A welding robot stands on a hollow cast base, open underneath. Four cables lie in a loose turn inside it and shift as the robot swings. This part closes the opening and carries that turn.

- The base has a round recess, 396 mm across. Its seat lies 13 mm above the surface on which the base stands.
- Five M6 threads open in that seat, equally spaced on a 368 mm circle.
- Nothing may reach down to the standing surface, nor to the metal between the base's three feet, which rises 1 mm above it.
- Load: about a metre of each cable, some 1 kg in all, sliding slowly.
- Indoors, with grinding dust; the cables must find no sharp step or opening.
- 400 a year.

This is a cover with hardly any load, so a flat disc does the job. I cut it by laser from 3 mm S235 and paint it; it needs no bend and no tool of its own.

The disc is 394 mm across, which leaves 1 mm all round in the recess. Five 6.6 mm holes on the 368 mm circle take M6 screws, and 9.7 mm of metal remains outside each hole.

With its upper face on the seat, the plate's lower face lies 10 mm above the standing surface. A button head of 3.3 mm still clears it by 6.7 mm, and the raised metal between the feet by 5.7 mm, so the holes need no countersinks. There is no opening in the middle: the cables rise through the robot, not through the floor of the base, and they slide on a plain surface.

The model, in CadQuery:

```python
"""Bottom plate. Its lower face is z = 0, 10 mm above the surface on which the base stands."""

import cadquery as cq

CLEARANCE = {3: 3.4, 4: 4.5, 5: 5.5, 6: 6.6, 8: 9, 10: 11, 12: 13.5, 16: 18}

BOTTOM_D, BOTTOM_SHEET = 394, 3

result = (
    cq.Workplane("XY")
    .circle(BOTTOM_D / 2)
    .polarArray(368 / 2, 0, 360, 5)
    .circle(CLEARANCE[6] / 2)
    .extrude(BOTTOM_SHEET)
)
```
